When a cable clamp is unlatched, this light spring must lift its pack of clamp springs through 38.5° and still push at the end; the same spring has to press the latch pawl toward its catch. It sits on a 10.05 mm axle inside the pack's 5.8 mm bend radius, between walls 16.4 mm apart, and lifts the pack from below by its upper leg, which runs toward the block's middle and, with the clamp shut, rises 8° on the way. The pawl offers two shoulders, 3 mm above the axle's centre and 27 to 28.4 mm from it, on either side of an upright horn 8 mm wide, and the way to them lies between its two arms, 12.96 mm apart; 200,000 springs are needed a year.

Two light pushes from one axle suit a single wrapped leaf. Stainless strip of 0.3 mm fits the gap between axle and pack. It is blanked 12.4 mm wide and wrapped 188° at an inner radius of 5.05 mm.

The short leg, 12 mm, goes under the pack. The long one, 29 mm, reaches the pawl, and a slot 8.6 mm wide and 6.5 mm deep lets it straddle the horn. Two prongs of 1.9 mm press on the shoulders.

Its legs are drawn as far apart as they sit with the clamp shut, but it is formed 60° more open. With about 31 mm of strip working, that gives 185,000 x 0.0279 x 1.05 / 31 = 175 N mm, or some 6 N at the pawl, at about 940 MPa. After the pack has risen 38.5°, about 21° of preload is left.

CAD program (CadQuery, mm):

```python
"""Return spring, about the axle's centre: x along the axle, z up, the block's middle toward -y.
In the block it sits turned 2.15° about x from this, with the tips of both legs higher."""

from math import cos, radians, sin
import cadquery as cq

SPRING_AXLE = (10, 0.91)
LEG_RISE = 8
NECK_W = 12.4
RETURN_T = 0.3
RETURN_WRAP = 187.8
FORK = (8.6, 6.5)
RETURN_R = SPRING_AXLE[0] / 2 + 0.05
RETURN_LEGS = (12, 29)  # upper, lower


def polar(radius, angle):
    return -radius * sin(radians(angle)), -radius * cos(radians(angle))


def ahead(point, length, heading):
    return point[0] + length * cos(radians(heading)), point[1] + length * sin(radians(heading))


top = 180 + LEG_RISE
bottom = top + RETURN_WRAP
middle = (top + bottom) / 2
upper_heading = 180 - LEG_RISE
lower_heading = -LEG_RISE - RETURN_WRAP
inner, outer = RETURN_R, RETURN_R + RETURN_T

# A leg spring about its axle
strip = (
    cq.Workplane("YZ")
    .moveTo(*ahead(polar(outer, top), RETURN_LEGS[0], upper_heading))
    .lineTo(*polar(outer, top))
    .threePointArc(polar(outer, middle), polar(outer, bottom))
    .lineTo(*ahead(polar(outer, bottom), RETURN_LEGS[1], lower_heading))
    .lineTo(*ahead(polar(inner, bottom), RETURN_LEGS[1], lower_heading))
    .lineTo(*polar(inner, bottom))
    .threePointArc(polar(inner, middle), polar(inner, top))
    .lineTo(*ahead(polar(inner, top), RETURN_LEGS[0], upper_heading))
    .close()
    .extrude(NECK_W / 2, both=True)
)

# The plane of the lower leg, with y in its heading
tip = ahead(polar(RETURN_R + RETURN_T / 2, bottom), RETURN_LEGS[1], lower_heading)
along = cq.Plane(
    origin=(0, *tip),
    xDir=(1, 0, 0),
    normal=(0, -sin(radians(lower_heading)), cos(radians(lower_heading))),
)
fork = (
    cq.Workplane(along)
    .placeSketch(cq.Sketch().rect(FORK[0], 2 * FORK[1]).vertices().fillet(1))
    .extrude(RETURN_T, both=True)
)

result = strip.cut(fork)
```
